We need a post that holds two steel plates apart in the base of an indoor delivery robot. Each robot has four, so 6,000 a year.

The lower plate is 4.76 mm thick and the upper 3.04 mm. Their facing sides must stand 106.6 mm apart. Both have a 6.6 mm hole on the post's axis. An M6 x 16 screw comes through each plate from outside, so the post has to take hold of both. The lower hole's centre is only 9 mm from the plate's edge, and the post should bear fully on the plate.

Worst load: the whole laden robot, 510 N, along one post. The posts also keep the frame square when somebody pushes the robot, so the ends must be flat and square to the axis.

A plain round bar in 6061-T6 does this, faced, drilled and tapped at both ends on a lathe. Turning makes the ends square to the axis, which keeps the plates parallel.

The diameter is 15.875 mm, a stock bar size. Its radius of 7.9 mm fits inside the 9 mm to the plate's edge, so the whole end bears. After the 0.5 mm chamfer and the plate's 6.6 mm hole, about 140 mm² of contact is left, and 510 N presses on it with 3.7 MPa.

The M6 threads are 15 mm deep. The longer reach is at the thin plate, where 16 - 3 = 13 mm of screw enters. The tap drill runs 4 mm deeper, which still leaves about 69 mm of solid bar between the holes.

The model, in FreeCAD:

```python
"""Pillar."""

import FreeCAD as App
import Part
from FreeCAD import Vector

EDGE = 0.5  # EDGE: the chamfer on the turned ends

BASE_Z = 26
BASE_T = 6.35
BASE_TOP = BASE_Z + BASE_T
CASTER_H = 78
BRIDGE_T = 4.76
BRIDGE_TOP = CASTER_H + BRIDGE_T
PILLAR_D = 15.875
POST_L = 145
BLOCK_FLOOR = 6
DECK_Z = BASE_TOP + 2 * BLOCK_FLOOR + POST_L


def bores(spots, d, depth):
    """Holes from (point, direction) pairs, as solids to take away."""
    return [Part.makeCylinder(d / 2, depth, Vector(*at), Vector(*along)) for at, along in spots]


TAPPED = {
    "Pillar": [(6, 15, [((0, 0, 0), (0, 0, 1)), ((0, 0, DECK_Z - BRIDGE_TOP), (0, 0, -1))])],
}
PITCH = {6: 1}


def tapped(piece, blind=False):
    """A piece's threads, as solids to take away; under a blind one the tap drill goes on by four pitches."""
    cuts = []
    for d, depth, spots in TAPPED[piece]:
        cuts += bores(spots, d, depth)
        if blind:
            cuts += bores(spots, d - PITCH[d], depth + 4 * PITCH[d])
    return cuts


pillar = Part.makeCylinder(PILLAR_D / 2, DECK_Z - BRIDGE_TOP)
pillar = pillar.makeChamfer(EDGE, [e for e in pillar.Edges if isinstance(e.Curve, Part.Circle)])
for hole in tapped("Pillar", blind=True):
    pillar = pillar.cut(hole)

result = pillar.removeSplitter()
Part.show(result)
```
